When a robot vacuum stops or its bin is carried off, dirt must not fall back out of the bin's inlet. Please design the valve for it, 50,000 a year.

The inlet is an opening 62 mm wide and 13 mm high, with 3 mm corners, in the bin's upright front wall, which is 2 mm thick. Above it are three holes of 2.6 mm, one on the middle line and one 24 mm to each side, 4.2 mm above the opening's top edge. The valve works inside the bin. A filter's seal starts 7 mm above the opening, and the bin's floor is 7.6 mm below it.

Air blows inward and must hold the valve about 60 degrees open. The fan can give 3,000 Pa, and we want to lose little of it. Hair, grit and the odd wash in water are normal.

Air should open it, and its own spring and weight close it, so a hanging flap in one piece is enough. Silicone stays soft and can be washed; it is pressed in a mould.

The flap is 67 mm wide and overlaps the opening by 2.5 mm at the sides and 2 mm below. It is 1.4 mm thick, so it hangs flat. A groove just above the opening thins it to 0.5 mm over 2.4 mm, and this is the hinge. Bending it by 60 degrees takes about 0.6 N·mm (with a modulus of 2 MPa), or some 100 Pa on the opening: little beside 3,000.

Three studs of 2.7 mm fill the holes. Their tapered barbs, 3.8 mm at the root, are pulled through the wall, so no screws or glue are needed. A barb alone couldn't be: it is 1.9 mm at its tip and jams 0.7 mm into its hole, 1.3 mm short of the wall's outside, where nothing can grip it. So each barb has a tail, 1.8 mm thick where it starts and 10 mm long, of which 8.7 mm then stands out of the wall to pull on. It is cut off at the barb once the stud is in. The top edge ends 6.8 mm above the opening, just under the filter's seal.

CAD program (build123d, mm):

```python
"""Inlet flap. Inside the bin's inlet: the air lifts it, and it keeps the dirt in when the fan stands or the bin is carried.

z is the height above the floor under the robot, where the opening runs from 22 to 35; y = 0 is the inner face of the bin's front wall, and +y points into the bin.
"""

from build123d import *

WALL = 2
DRAFT = 0.6
BIN_INLET = (-31, 31, 22, 35)
INLET_STUDS = [(x, 39.2) for x in (-24, 0, 24)]


def rect(x0, x1, y0, y1, r=0):
    with BuildSketch() as s:
        with Locations(((x0 + x1) / 2, (y0 + y1) / 2)):
            RectangleRounded(abs(x1 - x0), abs(y1 - y0), r) if r else Rectangle(abs(x1 - x0), abs(y1 - y0))
    return s.sketch


def disc(d, *centres):
    with BuildSketch() as s:
        with Locations(*(centres or [(0, 0)])):
            Circle(d / 2)
    return s.sketch


def prism(sketch, a, b, axis="Z", draft=None):
    """The sketch extruded from a to b on an axis, narrowing by the draft; lands of 3 mm or less stay straight."""
    plane, sign = {"X": (Plane.YZ, 1), "Y": (Plane.XZ, -1), "Z": (Plane.XY, 1)}[axis]
    start, way = plane.offset(sign * a), plane.z_dir * sign * (b - a)
    angle = DRAFT * (abs(b - a) > 3.01) if draft is None else draft
    solids = [Solid.extrude(start * face, way) for face in sketch.faces()]
    if angle:
        walls = lambda solid: [f for f in solid.faces() if abs(f.normal_at().dot(plane.z_dir)) < 0.5]
        solids = [s.draft(walls(s), Plane(start.origin, z_dir=way), angle) for s in solids]
    return Part(solids)


def pad(sketch, a, b, axis="Z", draft=None):
    add(prism(sketch, a, b, axis, draft))


def cut(sketch, a, b, axis="Z", draft=None):
    add(prism(sketch, a, b, axis, draft), mode=Mode.SUBTRACT)


opening = BIN_INLET
studs = INLET_STUDS
t = 1.4
hinge_t = 0.5

x0, x1, z0, z1 = opening
with BuildPart() as p:
    pad(rect(x0 - 2.5, x1 + 2.5, z0 - 2, studs[0][1] + 2.6, 3), 0, t, "Y")
    cut(rect(x0 - 5, x1 + 5, z1 + 0.2, z1 + 2.6), t, hinge_t, "Y")
    pad(disc(2.7, *studs), 0, -WALL, "Y")
    pad(disc(3.8, *studs), -WALL, -WALL - 2, "Y", 25)  # pull-through barbs
    pad(disc(1.8, *studs), -WALL - 2, -WALL - 12, "Y")  # tails to pull them by, cut off once the studs are in

result = p.part
```
